A cabinet's emergency stop button is fixed to an inner panel, so that it stays put when the door opens. Its seat must still lie flush with the closed door's front face, which is the datum. Please design the piece that carries the button out to there.

The inner panel is 2 mm sheet. Its front face lies 12 mm back and has a 39.2 mm hole. The door has a 44 mm opening on the same axis and must swing past without touching.

The button needs a 22.3 mm hole. Its 30 mm collar bears on the seat from the front. A nut 29 mm across and 6 mm thick is tightened from behind, and the contact block begins 16 mm behind the seat. The button trips at 40 N, pushed straight in.

It stands in room air, 5 to 40 °C, in full view. Yearly need: 300.

What is wanted is a stiff seat 12 mm in front of a thin panel, open behind for the nut. A turned cup does this in one piece. It is made from S235 bar, which welds readily to the sheet steel panel and is powder coated with it.

The outside is 41 mm, which leaves 1.5 mm all round in the door's opening. At the back it steps down to a 39 mm spigot, 2 mm long. The spigot centres the cup in the panel's hole and ends level with the panel's rear face. The shoulder in front of it sets the 12 mm height and passes the push on the button into the panel, so the weld need not carry it.

The front wall is 2 mm thick with the 22.3 mm hole. Behind it the bore opens to 36 mm. That leaves 3.5 mm round the nut for a tubular spanner. The cup ends 14 mm behind the seat, 2 mm short of the contact block.

The model, in CadQuery:

```python
"""Button boss. Brings the stop button's seat out flush with the door."""

import cadquery as cq

THIN_SHEET = 2
FASCIA_Y = 12
FASCIA_BACK = FASCIA_Y + THIN_SHEET
STOP_HOLE = 22.3
STOP_BOSS_D = 41
STOP_BOSS_BORE = 36

result = (
    cq.Workplane("XY")
    .circle(STOP_BOSS_D / 2)
    .extrude(-FASCIA_Y)
    .union(cq.Workplane("XY").circle((STOP_BOSS_BORE + 3) / 2).extrude(-FASCIA_BACK))
    .cut(cq.Workplane("XY").circle(STOP_HOLE / 2).extrude(-THIN_SHEET))
    .cut(
        cq.Workplane("XY", origin=(0, 0, -THIN_SHEET))
        .circle(STOP_BOSS_BORE / 2)
        .extrude(-FASCIA_Y)
    )
)
```
